- Job: the body of a 19 N m joint drive for a robot's arms and ankles. It holds bearing, gears and motor in line. All depths run from the output face.
- Output flange: 30 mm across, turning, down to 7.5 mm. Grease must stay in.
- Output bearing: crossed rollers, sealed, outer ring 36 × 8 mm, front at 8 mm.
- Ring gear: 38.08 mm outside, from 16 to 28 mm. Four round lobes, 7 mm across on a 35.4 mm circle, reach 3.8 mm forward from 28 mm and take the torque. Behind them a 42.8 mm rim runs from 28 to 31.5 mm and stops the stator.
- Motor stator: 43 mm outside, behind the ring gear.
- End shield: 43 mm spigot, seated at 43.5 mm, with three M2 screws on a 47.5 mm circle.
- Robot frame: meets the drive at 6.5 mm with a 35 mm bore and six M3 screws on a 44 mm circle, which enter 5.7 mm. Behind that face the frame leaves a 53 mm bore.
- Worst load, at the ankle: 360 N across the axis with 40 N m of tilt.
- 480 a year.

Bearing, gears and stator must share one axis, so all their bores are turned from the rear in one clamping. They grow in steps: 36, 38 and 43 mm, and bearing, gears and stator load from behind. The material is 7075, anodised.

At the front a lip with a 31 mm bore stops the bearing and leaves 0.5 mm round the flange, so that it turns free. A gap that wide doesn't hold grease; the bearing's own seals do. Outside, a 34.96 mm pilot, 2 mm long, centres the drive in the frame.

The outside is 52 mm. That leaves 4.5 mm of wall over the stator, enough for M2 threads on its middle, and clears the frame's 53 mm bore. The M3 holes are 6.6 mm deep and end in solid metal ahead of the gear bore.

The ring gear is 0.08 mm oversize and goes into the warmed housing. Four milled pockets, 4 mm deep, key its lobes: 19 N m at about 20 mm radius is 240 N on each, or roughly 30 MPa.

The model, in build123d:

```python
"""Small housing."""

import math
from dataclasses import dataclass
from build123d import *

PLAY = 0.04
LEAD_IN = 0.4
FAR = 400


@dataclass(frozen=True)
class Drive:
    """A joint drive. Its output face lies on z = 0 and looks up; depths count down from there; its sockets look along +y."""
    name: str
    family: str
    ratio: int
    rated: float
    peak: int
    rpm: int
    d: float
    face: float  # depth of the housing's mounting face
    pilot: float
    nose: float  # depth of the pilot's end
    lip: float
    mount_circle: float
    mount_screw: float
    mount_count: int
    mount_grip: float
    mount_length: int
    flange: float
    bolt_circle: float
    bolt: float
    bolt_thread: float
    pin_circle: float
    pin: float
    pin_hole: float  # reamed
    bearing: tuple  # crossed rollers: bore, outside, width
    bearing_at: float
    reducer_d: float
    reducer_length: float
    shrink: float  # interference of the ring gear, which goes into a warmed housing
    sun: float
    sun_seat: float
    stator: float
    stator_bore: float
    rotor_bore: float
    stack: float
    winding: float
    lead_circle: float
    rotor_bearing: int
    cover_circle: float
    cover_screw: float
    cover_angles: tuple
    socket: tuple  # middle of one of the two bus sockets
    socket_notch: tuple  # width, distance from the axis

    @property
    def reducer_at(self):
        return self.bearing_at + self.bearing[2]

    @property
    def motor_at(self):
        return self.reducer_at + self.reducer_length

    @property
    def stack_at(self):
        return self.motor_at + 1 + self.winding

    @property
    def housing_end(self):
        return self.stack_at + self.stack + self.winding + 1.5


SMALL = Drive("Small", "52", ratio=40, rated=6, peak=19, rpm=130, d=52, face=6.5, pilot=35, nose=4.5, lip=31,
              mount_circle=44, mount_screw=3, mount_count=6, mount_grip=2.3, mount_length=8,
              flange=30, bolt_circle=24, bolt=3, bolt_thread=5.2, pin_circle=13, pin=3.5, pin_hole=3.5, bearing=(20, 36, 8), bearing_at=8,
              reducer_d=38, reducer_length=12, shrink=0.08, sun=8, sun_seat=4, stator=43, stator_bore=28, rotor_bore=20, stack=8, winding=2.5, lead_circle=34,
              rotor_bearing=684, cover_circle=47.5, cover_screw=2, cover_angles=(30, 150, 270), socket=(5.7, 9.2), socket_notch=(24, 2))
RING_LOBE, RING_LOBE_DEPTH = 7, 4
OUT = (1, 0, 0)
BACK = (0, 1, 0)
UP = (0, 0, 1)
WAY = {"X": Vector(OUT), "Y": Vector(BACK), "Z": Vector(UP)}


def across(axis, at):
    """The sketch plane across an axis. Its coordinates are (y, z) for X, (x, z) for Y and (x, y) for Z."""
    return {"X": Plane.YZ.offset(at), "Y": Plane.XZ.offset(-at), "Z": Plane.XY.offset(at)}[axis]


def polar(d, angles):
    return [(d / 2 * math.cos(math.radians(a)), d / 2 * math.sin(math.radians(a))) for a in angles]


def disc(d, u=0, v=0):
    return Face(Wire.make_circle(d / 2, Plane((u, v, 0))))


def prism(shape, axis, start, end):
    return Solid.extrude(across(axis, start) * shape, WAY[axis] * (end - start))


def pad(shape, axis, start, end, mode=Mode.ADD):
    extrude(across(axis, start) * shape, amount=end - start, dir=WAY[axis], mode=mode)


def pocket(shape, axis, start=-FAR, end=FAR):
    pad(shape, axis, start, end, Mode.SUBTRACT)


def holes(d, points, axis, start=-FAR, end=FAR, place=Location()):
    add([place * prism(disc(d, *p), axis, start, end) for p in points], mode=Mode.SUBTRACT)


def turned(*points, place=Location(), mode=Mode.ADD):
    """Revolves a half section of (diameter, z) or (diameter, z, chamfer) about z."""
    at, section = [Vector(p[0] / 2, 0, p[1]) for p in points], []
    for k, p in enumerate(points):
        section += [at[k] + (at[j % len(at)] - at[k]).normalized() * p[2] for j in (k - 1, k + 1)] if len(p) > 2 else [at[k]]
    revolve(place * Face(Wire.make_polygon(section)), Axis.Z.located(place), mode=mode)


def mount_points(drive):
    return polar(drive.mount_circle, [90 + 360 * (k + 0.5) / drive.mount_count for k in range(drive.mount_count)])


def lobe_points(m):
    return polar(m.stator - RING_LOBE - 0.6, range(0, 360, 90))


m = SMALL

end = -m.housing_end
with BuildPart() as housing:
    turned((m.lip, -m.nose), (m.pilot - PLAY, -m.nose, LEAD_IN), (m.pilot - PLAY, -m.face), (m.d, -m.face, 0.5), (m.d, end, 0.5), (m.stator, end, LEAD_IN),
           (m.stator, -m.motor_at), (m.reducer_d, -m.motor_at, LEAD_IN), (m.reducer_d, -m.reducer_at), (m.bearing[1], -m.reducer_at, 0.3),
           (m.bearing[1], -m.bearing_at), (m.lip, -m.bearing_at))
    for p in lobe_points(m):
        pocket(disc(RING_LOBE, *p), "Z", -m.motor_at, RING_LOBE_DEPTH - m.motor_at)
    holes(m.mount_screw, mount_points(m), "Z", -m.face - 2 * m.mount_screw - 0.6, -m.face)
    holes(m.cover_screw, polar(m.cover_circle, m.cover_angles), "Z", end, end + 6)

result = housing.part
```
